A pilot changes the battery of a racing quadcopter between heats, often with cold fingers. The plate that shuts the battery in is clamped by two thumb nuts, and this is the right-hand one.

It turns on a fixed M3 steel stud, which stands 11.6 mm above the plate. The nut bears directly on the plate. Its top should finish 18.2 mm above the plate, level with the nut on the other side. To open, it is eased three turns and stays on the stud; to close, it is done up finger-tight. That happens several times each flying day, for years, so the thread must not wear out.

No tool may be needed. The craft is left in cars at 60 °C. We need 50 a year.

Frequent use on a steel stud would soon wear a plastic thread, so the knob is printed in ABS round a brass M3 insert, 4 mm long, melted into its foot. The 4 mm bore goes on to 13.6 mm, 2 mm past the end of the stud. The knob therefore clamps the plate before the stud can reach the bottom.

The grip is a hexagon, 12.5 mm across flats and 6 mm high, with its corners rounded to 2.5 mm: enough edge for cold fingers to turn, none to hurt them. Below it a 9 mm shank reaches down to the plate and leaves 2.5 mm of wall round the insert. The top is closed, which keeps dirt off the thread.

It prints upside down, with the wide head on the bed and the bore upward, so it needs no support.

CAD program (CadQuery, mm):

```python
"""Tall knob."""

import math

import cadquery as cq

INSERT_D = 4
BASE_Z = 21.6
BASE_H = 9.4
BASE_TOP = BASE_Z + BASE_H
DAMPER_GAP = 9
DECK_T = 3
POST_H = 25
DECK_Z = BASE_TOP + DAMPER_GAP
DECK_TOP = DECK_Z + DECK_T
ROOF_Z = DECK_TOP + POST_H
ROOF_TOP = ROOF_Z + DECK_T
KEEPER_T = 2.4
KEEPER_TOP = ROOF_TOP + KEEPER_T
KNOB_AF, KNOB_HEAD, KNOB_SHANK, KNOB_TOP, KNOB_SPACER = 12.5, 6, 9, 91.6, 6
KNOB_BOLT_TOP = 85
KNOB_FEET = (KEEPER_TOP, KEEPER_TOP + KNOB_SPACER)
foot = KNOB_FEET[0]

head = (
    cq.Workplane("XY")
    .workplane(offset=KNOB_TOP - foot)
    .polygon(6, KNOB_AF / math.cos(math.pi / 6))
    .extrude(-KNOB_HEAD)
    .edges("|Z")
    .fillet(2.5)
    .faces(">Z")
    .edges()
    .chamfer(0.6)
)
shank = cq.Workplane("XY").circle(KNOB_SHANK / 2).extrude(KNOB_TOP - foot - KNOB_HEAD)
# for a heat-set insert M3 x 4 and the end of the bolt
bore = cq.Workplane("XY").circle(INSERT_D / 2).extrude(KNOB_BOLT_TOP + 2 - foot)

result = head.union(shank).cut(bore)
```
